Number needed: 100 a year. The part turns with a hollow shaft and winds up the inner end of a flat wire ribbon, 3 mm wide and 0.5 mm thick, through 274°.

It sits on the shaft's end nut, 14 mm across, whose outer face is 24.5 mm from the shaft's mounting face. A slot 1.5 mm wide and 1 mm deep crosses that face, but the shaft's 10 mm end is flush with the face and fills the slot's middle. The shaft's lined bore, 6.4 mm, opens in the middle, and the wires go down it. Ribbon and wires join there, in half of the hubs by a terminal block, 4.0 x 4.2 x 2 mm, in the others by a connector, 2.3 x 3.8 mm.

Round the nut lies a fixed floor with its top at 23.3 mm. The lid above has a well 18 mm across with its ceiling at 29.0 mm. Touch neither. The only load is the ribbon's light pull, and the ribbon must not be creased where it enters.

The ribbon's pull is tiny, so plastic will do, and printing PA12 powder gives the slit, well and ribs without tooling.

The hub is 17 mm across, 0.5 mm clear of the lid's well all round. It runs from 23.6 to 28.7 mm, which leaves 0.3 mm at both the floor and the ceiling. Underneath, a 14.2 mm socket fits over the nut and centres it. Two ribs 1.3 mm wide drop into the nut's slot, so the hub turns with the shaft without a screw. But nothing holds it down on the nut: unless the shaft points up, it can slide out by 0.3 mm and rub on the ceiling. It must be bonded to the nut with a dab of soft silicone, which peels off for repairs.

A well 4.2 mm square goes through the middle for the terminal block or the connector. Its diagonal is 5.9 mm, so it lies wholly over the 6.4 mm bore and the wires pass straight down. The connector fits, but the block's 4.2 mm side has no clearance, and a printed well that comes out slightly small will not take it. Before the hub is made, the well must be widened to 4.4 mm square; its diagonal is then 6.2 mm, still within the bore.

The ribbon enters by a 0.8 mm slit, where it is bonded. At the rim the slit flares to 2.7 mm, which gives the ribbon room to bend. But the flare's sides are straight, with a sharp corner of 32° where it begins and one of 67° at the rim, and a ribbon drawn against them can crease. Before the hub is made, each side must be rounded to a 1.6 mm radius that runs smoothly from the slit's wall into the rim, which opens the slit to 4.9 mm there.

CAD program (build123d, mm):

```python
"""Wrap hub. The ribbon's turning hub: it sits on the shaft nut, with two ribs in the nut's slot."""

from build123d import *

EDGE = 0.3  # edge break and lead-in
NUT_D = 10
NUT_OD = 14
NUT_T = 2.5
NUT_Z = 22
NUT_SLOT_W = 1.5
SHAFT_END = NUT_Z + NUT_T
WRAP_PLAY = 0.2
WRAP_HUB_D, WRAP_HUB_Z, WRAP_HUB_TOP, WRAP_WELL, WRAP_SLIT = 17, 23.6, 28.7, 4.2, 0.8
RIBBON_BEND = 1.6
RIBBON_GAP = 1


def half_section(*points):
    """A (radius, height) outline to revolve about z."""
    with BuildSketch(Plane.XZ) as outline:
        Polygon(*points, align=None)
    return outline.sketch


socket, r, slit = (NUT_OD + WRAP_PLAY) / 2, WRAP_HUB_D / 2, WRAP_SLIT / 2
with BuildPart() as hub:
    revolve(half_section((socket + EDGE, WRAP_HUB_Z), (r, WRAP_HUB_Z), (r, WRAP_HUB_TOP), (0, WRAP_HUB_TOP), (0, SHAFT_END), (socket, SHAFT_END), (socket, WRAP_HUB_Z + EDGE)), Axis.Z)
    with BuildSketch(Plane.XY.offset(WRAP_HUB_Z)):
        Rectangle(socket + r, NUT_SLOT_W - WRAP_PLAY)
        Circle(NUT_D / 2 + WRAP_PLAY, mode=Mode.SUBTRACT)
    extrude(amount=SHAFT_END - WRAP_HUB_Z)
    # The well, and the flared slit in which the ribbon's inner end is bonded
    with BuildSketch(Plane.XY.offset(SHAFT_END)):
        Rectangle(WRAP_WELL, WRAP_WELL)
        Polygon((0, 0), (0, -r), (slit + RIBBON_GAP, -r), (slit, RIBBON_BEND - r), (slit, 0), align=None)
        mirror(about=Plane.YZ)
    extrude(amount=WRAP_HUB_TOP - SHAFT_END, mode=Mode.SUBTRACT)

result = hub.part
```
